The pump limits its own power with a lever, and this shoe brings the force onto it. A 5 mm plunger, pushed by delivery oil, ends in a hardened ball of 4.98 mm. Its neck is 3.5 mm thick and starts 1.8 mm behind the ball's centre. The shoe sits between this ball and the flat, nitrided face of a rocker.

It slides 20.9 mm to and fro on that face as the pump changes its stroke, and the face tilts by up to 3.6°. The face reaches 5 mm past the ball's axis at both ends of the travel. A fixed wall lies 5 mm below the axis.

At 350 bar the plunger pushes with 35 N/mm² x 19.6 mm² = 690 N. Everything runs in mineral oil.

Fitters slide plunger and shoe into the pump as one unit, before the rocker is there to hold the shoe on. We need 1,200 a year.

The shoe has to turn a ball's push into a flat sliding contact, and stay on the ball by itself.

- **Bronze CuAl10, turned.** It runs against hardened steel on both sides, and a thin lip of it can be swaged over the ball.
- **Sole 7 mm across, lapped flat.** Inside its 0.5 mm chamfer 6 mm remain: 690 N / 28.3 mm² = 24 MPa. The edge stays 1.5 mm clear of the wall below.
- **Socket of 5.0 mm.** With 0.02 mm of play on the ball, the shoe follows the rocker's 3.6° and its sole stays flat on the face.
- **Lip about 1 mm thick.** It is turned open, then closed 1.3 mm past the ball's centre. The mouth is then 4.27 mm wide and holds the ball by 0.35 mm all round. It still clears the 3.5 mm neck by 0.39 mm, so the shoe can tilt.
- **Floor 2 mm thick** under the ball.

CAD program (FreeCAD, mm):

```python
"""Plunger shoe. Swaged over the plunger's ball, it slides flat on the rocker."""

from math import sqrt
import FreeCAD as App
import Part
from FreeCAD import Vector

EDGE = 0.5
PLUNGER_D = 5
SHOE_D = 7
SHOE_LIP = 1.3
SHOE_FLOOR = 2


def leg(hypotenuse, side):
    return sqrt(hypotenuse**2 - side**2)


SHOE_CENTRE = SHOE_FLOOR + PLUNGER_D / 2
SHOE_OUTSIDE = [(SHOE_D / 2 - EDGE, 0), (SHOE_D / 2, EDGE), (SHOE_D / 2, SHOE_CENTRE)]

mouth, top = leg(PLUNGER_D / 2, SHOE_LIP), SHOE_CENTRE + SHOE_LIP
points = [Vector(x, 0, z) for x, z in [(0, 0), *SHOE_OUTSIDE, (mouth + 1, top), (0, top)]]
profile = Part.Face(Part.makePolygon(points + points[:1]))
shoe = profile.revolve(Vector(0, 0, 0), Vector(0, 0, 1), 360)
ball = Part.makeSphere(PLUNGER_D / 2, Vector(0, 0, SHOE_CENTRE))

result = shoe.cut(ball)
Part.show(result)
```
